An operator panel hangs on an arm that swings by hand about an upright axis on a machine's frame. You're designing the fixed housing of that pivot.

Heights are from the lower edge of the aluminium bracket plate that carries it. The plate is 139.7 mm wide, 128 mm high and 9.53 mm thick, and its front face lies 34.9 mm behind the pivot axis. The arm's shoulder, 69.85 mm across, turns from 114 mm upward, and a retaining disc runs at −2.1 mm. Two flanged plastic bushes, one from each end, guide the arm's 50 mm journal. Each is 54.08 mm outside, enters 28 mm, and has a flange 66 mm across and 2 mm thick.

Worst load: panel, arm and a leaning person, 400 N down at 592 mm from the axis. Indoors. Six a year.

The housing has to hold two bushes in line and pass a moment of 400 N × 0.592 m = 237 N m into the plate. It's a plain ring turned from 6061-T6, which welds to the aluminium bracket.

Its length follows from the neighbours. With a 2 mm flange under the shoulder, it ends at 112 mm, and the lower flange leaves 0.1 mm of play to the retaining disc. The bore is 54 mm throughout, so the bushes press in with 0.08 mm and one cut lines up both seats. That cut comes after welding, because the seams pull the ring out of true; until then the bore stays at 53 mm.

Outside it's 69.85 mm, which just touches the plate and lets a seam run down each side. The wall is 7.9 mm, and the flanges have a full face to bear on. The bushes' middles are 86 mm apart, so each takes 2.8 kN, or 1.8 MPa on its 50 × 30 mm bearing area. The ends are chamfered to lead the bushes in.

One thing has to change on the plate. The arm's shoulder is as wide as the ring, so it also just touches the plate, and at a height of 128 mm the plate's top 14 mm would rub on it as the arm swings. I'm asking the plate's designer to cut it down by 16 mm to 112 mm, level with the ring's upper end, before the ring is welded on. The shoulder then turns 2 mm above the plate, and the plate's upper screws, at 88 mm, can stay where they are, 24 mm from the new edge. The model below shows only the ring, and it has the bore at its final 54 mm, not the 53 mm for welding.

The part in CadQuery (millimetres):

```python
"""Swing arm socket."""

import cadquery as cq

PIVOT_D = 69.85
PIVOT_BORE = 54
SOCKET_Z = 1896
KNUCKLE_Z = 2010

result = (
    cq.Workplane("XY")
    .circle(PIVOT_D / 2)
    .circle(PIVOT_BORE / 2)
    .extrude(KNUCKLE_Z - SOCKET_Z - 2)
    .faces("<Z or >Z")
    .edges(cq.selectors.RadiusNthSelector(0))
    .chamfer(0.5)
    .faces("<Z or >Z")
    .edges(cq.selectors.RadiusNthSelector(-1))
    .chamfer(1)
)
```
